An upright lengthwise rib, one on each side of a toy car's hull, holds two wheel motors by their cans; the right one also holds a kicker gearbox that can twist with 0.24 N m. With x from the car's middle toward the tail and z from the ground, the cans (12 mm round, flats 10 apart) lie at (±67.5, 35), their flats parallel to two covers that slope at 40° through (±72.3, 41.7). The gearbox, 10 long and 12 high, is at (-20, 31.5), and its leads cross at (0.5, 50.5). All plates are 2 mm. The floor (top z 11) has slots at x -90 to -82, ±32 to ±40 and 72 to 80; the deck (underside z 54.5) at ±26 to ±34; the tail plate (x 86) at z 20 to 34. Cross walls at x ±47 are slotted up to z 32, the covers to 3 mm above their point. The nose plates end at x -95.5, and a strip rests there at z 44.5. We need 20,000 a year.

Everything this rib meets is a 2 mm plate or a motor, so it is one flat piece of 2 mm plywood, laser-cut, with tabs for floor, deck and tail plate. Slots are 1.9 mm wide and hold by friction.

The motor seats are 0.1 mm under size for the same reason. The stalled gearbox turns against its seat with 240 N mm; on a couple of about 8 mm that is 30 N, and 5 mm of wood stands on each side of it.

The crest hooks over each cover from 3 mm up its slope, and the cross walls enter from above, down to z 32. A notch 10 mm wide lets the leads cross. Windows lighten the rib and leave at least 3.5 mm above the floor.

The left rib has no gearbox, but it gets the same seat and notch, so one cutting file serves both sides.

The part in FreeCAD (millimetres):

```python
"""Inner rib, drawn flat: x is the car's x, y is the height from the ground (the car's z), and the middle of the sheet is at z = 0."""

import FreeCAD as App
import Part
from FreeCAD import Vector
from math import cos, radians, sin, sqrt, tan

PLY = 2
HALF = PLY / 2
PRESS = 0.1  # slots are this much narrower than what is pushed into them
GAUGE = PLY  # the batch of sheet as measured: the slots that grip a sheet follow it, tabs and seats don't
AXLE_X = 67.5
AXLE_Z = 35
MOTOR_WIDE = 12
MOTOR_FLAT = 10
FLOOR_Z = 10
STRIP_Z = 45.5
MAIN_Z = 55.5
NOSE_X = -99.5
HULL_FRONT, HULL_REAR = NOSE_X + 2 * PLY, 86
HULL_BOTTOM, HULL_TOP, TUNNEL_TOP = FLOOR_Z + HALF, MAIN_Z - HALF, 48
FLOOR_TABS = [(-90, -82), (-40, -32), (32, 40), (72, 80)]
MAIN_TAB, TAIL_TAB = (26, 34), (20, 34)
BULKHEAD_X = 47
BULKHEAD_LAP = 32
WIRE_WELL = (-2, 13)
LOW_CREST = [(84, STRIP_Z - HALF), (80, 48.2), (67, 48.2)]
HOOD_ANGLE, HOOD_AT = 40, (72.3, 41.7)  # a point of its middle plane, over the motor
HOOD_LAP = 3
HOOD_HEAD = 27.3
CAM_X = -20
CAM_Z = 31.5


def sheet(middle):
    """The two faces of a sheet."""
    return middle - HALF, middle + HALF


def grip(middle, width=GAUGE):
    """The two sides of a slot that grips what is pushed into it."""
    return middle - (width - PRESS) / 2, middle + (width - PRESS) / 2


def about(half):
    return -half, half


def pair(span):
    return [span, (-span[1], -span[0])]


def outline(*points):
    corners = [Vector(x, y, -HALF) for x, y in points]
    return Part.Face(Part.makePolygon(corners + corners[:1])).extrude(Vector(0, 0, PLY))


def tab(xs, ys):
    return Part.makeBox(xs[1] - xs[0], ys[1] - ys[0], PLY, Vector(xs[0], ys[0], -HALF))


def notch(xs, ys):
    return tab(xs, ys)


def window(xs, ys, radius=2):
    block = tab(xs, ys)
    return block.makeFillet(radius, [e for e in block.Edges if e.BoundBox.ZLength > HALF])


def polar(radius, angle):
    return radius * cos(radians(angle)), radius * sin(radians(angle))


def on_hood(up, out=0, end=1):
    """The point (x, z) so far up the hood's slope and so far out from its middle plane; end is -1 at the nose."""
    run, rise = polar(1, HOOD_ANGLE)
    return end * (HOOD_AT[0] - up * run + out * rise), HOOD_AT[1] + up * rise + out * run


def hood_at_x(x, out=0):
    return x, on_hood(0, out)[1] + (on_hood(0, out)[0] - abs(x)) * tan(radians(HOOD_ANGLE))


def hood_at_z(z, out=0, end=1):
    return end * (on_hood(0, out)[0] - (z - on_hood(0, out)[1]) / tan(radians(HOOD_ANGLE))), z


def can_section(interference=0):
    """The section of the motor's can."""
    r = (MOTOR_WIDE - interference) / 2
    y = (MOTOR_FLAT - interference) / 2
    x = sqrt(r**2 - y**2)
    a, b, c, d = [Vector(px, py, -HALF) for px, py in ((x, -y), (x, y), (-x, y), (-x, -y))]
    section = Part.Wire([
        Part.Arc(a, Vector(r, 0, -HALF), b).toShape(),
        Part.LineSegment(b, c).toShape(),
        Part.Arc(c, Vector(-r, 0, -HALF), d).toShape(),
        Part.LineSegment(d, a).toShape(),
    ])
    return Part.Face(section)


def motor_frames():
    """The two wheel motors' places on a rib, with x up the hood's slope."""
    return [App.Placement(Vector(end * AXLE_X, AXLE_Z, 0),
                          App.Rotation(Vector(0, 0, 1), 90 + end * (90 - HOOD_ANGLE))) for end in about(1)]


def rib_blank(crest, top, lap=HOOD_LAP):
    """The rib's outline: a crest hooked over each hood, floor tabs, bulkhead slots and the tail tab."""
    solids, slots = [], []
    for end, tip in ((-1, HULL_FRONT), (1, HULL_REAR)):
        solids.append(outline((0, HULL_BOTTOM), (tip, HULL_BOTTOM), (tip, STRIP_Z - HALF), *[(end * x, z) for x, z in crest],
                              hood_at_x(end * crest[-1][0]), hood_at_z(top, 0, end), (0, top)))
        slots.append(outline(*[on_hood(up, out, end) for up, out in zip((lap, lap, HOOD_HEAD, HOOD_HEAD), grip(0) + grip(0)[::-1])]))
        slots.append(notch(grip(end * BULKHEAD_X), (BULKHEAD_LAP, top)))
    for xs in FLOOR_TABS:
        solids.append(tab(xs, sheet(FLOOR_Z)))
    solids.append(tab((HULL_REAR, HULL_REAR + PLY), TAIL_TAB))
    return solids[0].multiFuse(solids[1:]).removeSplitter().cut(slots)


def motor_windows():
    """They lighten a rib under the wheel motors."""
    return [window(xs, (14.5, 23), 3) for xs in pair((52, 82))]


def rib_cradles(blank):
    """The kicker motor's seat, deck tabs, a cable notch and windows."""
    tabs = [tab(xs, sheet(MAIN_Z)) for xs in pair(MAIN_TAB)]
    openings = [
        notch(grip(CAM_X, MOTOR_FLAT), grip(CAM_Z, MOTOR_WIDE)),
        notch((WIRE_WELL[0] - 2, WIRE_WELL[0] + 8), (TUNNEL_TOP - 1, HULL_TOP)),
        window((-10, 42), (15, 43), 4),
        window((-42, -30), (15, 50), 4),
        window((10, 42), (35, 50), 4),
    ]
    return blank.multiFuse(tabs).removeSplitter().cut(openings + motor_windows())


rib = rib_cradles(rib_blank(LOW_CREST, HULL_TOP))
# seats for the wheel motors' cans
can = can_section(PRESS).extrude(Vector(0, 0, PLY))
rib = rib.cut([can.transformed(frame.toMatrix()) for frame in motor_frames()])

result = rib.removeSplitter()
Part.show(result)
```
